- Wraps the side of a 100 °C oven so that the electronics nearby stay cool. Two identical pieces are stacked; together they cover 44 mm of height.
- Oven: a cylinder 54 mm across. The pieces slide on from above and should leave no air path along it.
- Outside: a cast can whose bore narrows upward to 70.7 mm at the top of the stack. It is lowered over the pieces afterwards and must not drag them.
- Wires: a heater, a sensor and a cut-out come out at the oven's rear, within 15 mm either side of centre. Their wires turn upward about 29 mm from the axis and leave at the top.
- Heat: about 3 W at most through each piece, with the can at 15 °C.
- Load: a light squeeze, 1 mm over a 54 mm stack of insulation.
- It must bear 100 °C for years.
- 6,000 a year.

Each piece has to fill the space between oven and can, and still give the wires a way up. I use closed-cell silicone foam, which bears the heat, and foam it to shape in a mould. At 22 mm thick, sheet would bulge under a cutting die and come out with hollow edges.

The ring is moulded 69 mm outside with a 53 mm bore, which gives an 8 mm wall. The bore is 1 mm smaller than the oven, so the foam squeezes the metal by 0.5 mm a side. A bore of the oven's own 54 mm has no squeeze: moulded slightly large, it leaves an air path, and heat widens it, since silicone foam grows about ten times as much as aluminium. Stretched over the oven, the ring is at most 70 mm outside, which leaves 0.35 mm a side at the can's narrowest point. At 0.06 W/mK each ring loses 2π × 0.06 × 0.022 × 85 / ln(70 / 54) = 2.7 W, if it were whole. The channel described below doesn't add to that: its 4 mm of air and 3.5 mm of foam resist 0.004 / 0.03 + 0.0035 / 0.06 = 0.19 m²K/W, against 0.008 / 0.06 = 0.13 m²K/W for solid foam. So each ring keeps within 3 W.

At the rear a channel 32 mm wide is let into the bore, out to a radius of 31 mm. It clears the heater, sensor and cut-out, and the wires at 29 mm. The foam behind it is still 3.5 mm thick, so the wires don't lie against the can. The channel's corners are rounded to 3.5 mm.

CAD program (FreeCAD, mm):

```python
"""Side insulation. A channel up its inside takes the oven's wires"""

import FreeCAD as App
import Part
from FreeCAD import Vector

BORE_D = 53  # 1 under the oven, so that the foam closes on it
LAG_D = 69  # at most 70 when stretched over the oven
LAG_H = 22
CHANNEL_W = 32
CHANNEL_R = 31

channel = Part.makeBox(CHANNEL_W, LAG_D, LAG_H, Vector(-CHANNEL_W / 2, -LAG_D, 0))
channel = channel.common(Part.makeCylinder(CHANNEL_R, LAG_H))
upright = [e for e in channel.Edges if e.BoundBox.ZLength > LAG_H / 2]
channel = channel.makeFillet(3.5, upright)

ring = Part.makeCylinder(LAG_D / 2, LAG_H)
ring = ring.cut(Part.makeCylinder(BORE_D / 2, LAG_H))
ring = ring.cut(channel).removeSplitter()

result = ring
Part.show(result)
```
